- Job: the sliding face under the cast base of a hand-held edge router.
- Datum: spindle axis at the base's flat underside; x forward, y to the left.
- Base outline: 78 mm wide, from x −101 to a round end of radius 39 about the axis.
- The base has a 39.7 mm opening on the axis for cutters up to 35 mm.
- Six bosses under the base, 8.5 mm across, can take fixings: x −90, −35.5 and −9.5, each at y ±29.
- The base is cored 3 mm deep from below. Its rim, these bosses, a ring round the opening and ribs 2.5 mm thick at x −75, x −52 and y 0 end flush with the underside.
- The column's foot, 20 mm across, hangs 4.5 mm below the underside at (−36, 14).
- The depth screw's end, 8 mm across, also hangs 4.5 mm down, at (−33.5, −14). Washers and a clip round it, 14 mm across, reach 3.1 mm down.
- Load: 100 N of hand force while sliding on boards, in wood dust.
- 50,000 a year.

The hanging parts set the thickness. 4.5 mm of column foot, a 0.3 mm gap and 1.2 mm of plastic below it make 6 mm. Solid nylon that thick would sink and warp, so the sole is cored from above to a 2.5 mm floor with a 2.4 mm rim. Only two round pockets go down to 1.2 mm. The floor clears the depth screw's clip by 0.4 mm.

The column's 21 mm pocket overlaps the edge of the screw boss at (−35.5, 29) by 0.5 mm. If it stopped at the floor, it would cut under the boss, and a straight-pull mould cannot release that. The column's foot would also pass a whole boss with only 0.1 mm to spare. So the pocket runs up through the boss to the sole's top, with 1.5° of draft, and the foot clears the boss by 0.6 mm; 2.2 mm of plastic stays beside the screw's 4.5 mm hole. Beside its countersink the pocket leaves only 0.8 mm; screws tightened in the first mouldings must show that this thin wall holds.

Glass-filled nylon, injection moulded, gives a stiff face that slides. Two cross ribs and one long rib, 1.8 mm thick, reach up to the base and carry the hand's load between the screws. A ring round the opening does the same there.

Six countersunk holes take M4 screws from below, with heads about 0.3 mm inside the face so that they cannot scratch. The opening tapers from 40 mm to 39.7 mm for draft. A 0.6 mm chamfer on the outer lower edge helps the sole over small steps.

CAD program (build123d, mm):

```python
"""Sole. z = 0 is its sliding face; the brief's datum, the base's underside, lies at z = 6."""

import math
from build123d import *

BASE_BACK, BASE_R, BASE_CORNER, OPENING_D = -101, 39, 3, 40
SOLE_T = 6
SOLE_FLOOR = 2.5
SOLE_POCKET = 1.2
BASE_RIBS = (-75, -52)
SOLE_SCREWS = [(x, y) for x in (-90, -35.5, -9.5) for y in (-29, 29)]
COLUMN_AT = (-36, 14)
SCREW_AT = (-33.5, -14)


def raised(plane, sketch, depth, draft=0.0):
    """A sketch raised from a plane, or sunk under it; it narrows by the draft."""
    solid = Solid.extrude(sketch.face(), (0, 0, depth))
    if draft:
        solid = solid.draft([f for f in solid.faces() if abs(f.normal_at().Z) < 0.5], Plane.XY, math.copysign(draft, depth))
    return plane.location * solid


def prism(plane, points, depth, draft=0.0):
    with BuildSketch(mode=Mode.PRIVATE) as s:
        Polygon(*points, align=None)
    return raised(plane, s.sketch, depth, draft)


def span(x0, x1, y0, y1):
    return [(x0, y0), (x1, y0), (x1, y1), (x0, y1)]


def around(at, w, h):
    return span(at[0] - w / 2, at[0] + w / 2, at[1] - h / 2, at[1] + h / 2)


def post(plane, at, d, depth, draft=0.0):
    """A round boss or hole raised from a plane; it narrows by the draft."""
    foot = Plane(plane.from_local_coords(at), z_dir=plane.z_dir * math.copysign(1, depth))
    if not draft:
        return Solid.make_cylinder(d / 2, abs(depth), foot)
    return Solid.make_cone(d / 2, d / 2 - abs(depth) * math.tan(math.radians(draft)), abs(depth), foot)


def level(z):
    return Plane.XY.offset(z)


def base_outline(inset=0.0):
    with BuildSketch(mode=Mode.PRIVATE) as s:
        Circle(BASE_R - inset)
        Polygon(*span(BASE_BACK + inset, 0, inset - BASE_R, BASE_R - inset), align=None)
        fillet(s.vertices().group_by(Axis.X)[0], BASE_CORNER)
    return s.sketch


with BuildPart() as p:
    add(raised(level(SOLE_T), base_outline(), -SOLE_T, 1.5))
    chamfer(p.edges().group_by(Axis.Z)[0], 0.6)
    add(raised(level(SOLE_T), base_outline(2.4), SOLE_FLOOR - SOLE_T, 1.5), mode=Mode.SUBTRACT)  # cored from above
    floor, rib_h = level(SOLE_FLOOR), SOLE_T - SOLE_FLOOR
    add([prism(floor, around((x, 0), 1.8, 2 * BASE_R - 3), rib_h, 1.5) for x in BASE_RIBS])
    add(prism(floor, span(BASE_BACK + 1.5, -OPENING_D / 2, -0.9, 0.9), rib_h, 1.5))
    add([post(floor, at, 10, rib_h, 1.5) for at in SOLE_SCREWS] + [post(floor, (0, 0), OPENING_D + 4.6, rib_h, 1.5)])
    add(post(Plane.XY, (0, 0), OPENING_D, SOLE_T, 1.5), mode=Mode.SUBTRACT)
    add([post(floor, at, d, SOLE_POCKET - SOLE_FLOOR, 10) for at, d in ((COLUMN_AT, 21), (SCREW_AT, 11))], mode=Mode.SUBTRACT)
    add(post(floor, COLUMN_AT, 21, rib_h, -1.5), mode=Mode.SUBTRACT)  # the column's pocket runs up through a screw boss, and widens for draft
    with Locations([Location((*at, 0), (180, 0, 0)) for at in SOLE_SCREWS]):
        CounterSinkHole(2.25, 4.8, counter_sink_angle=90)

result = p.part
```
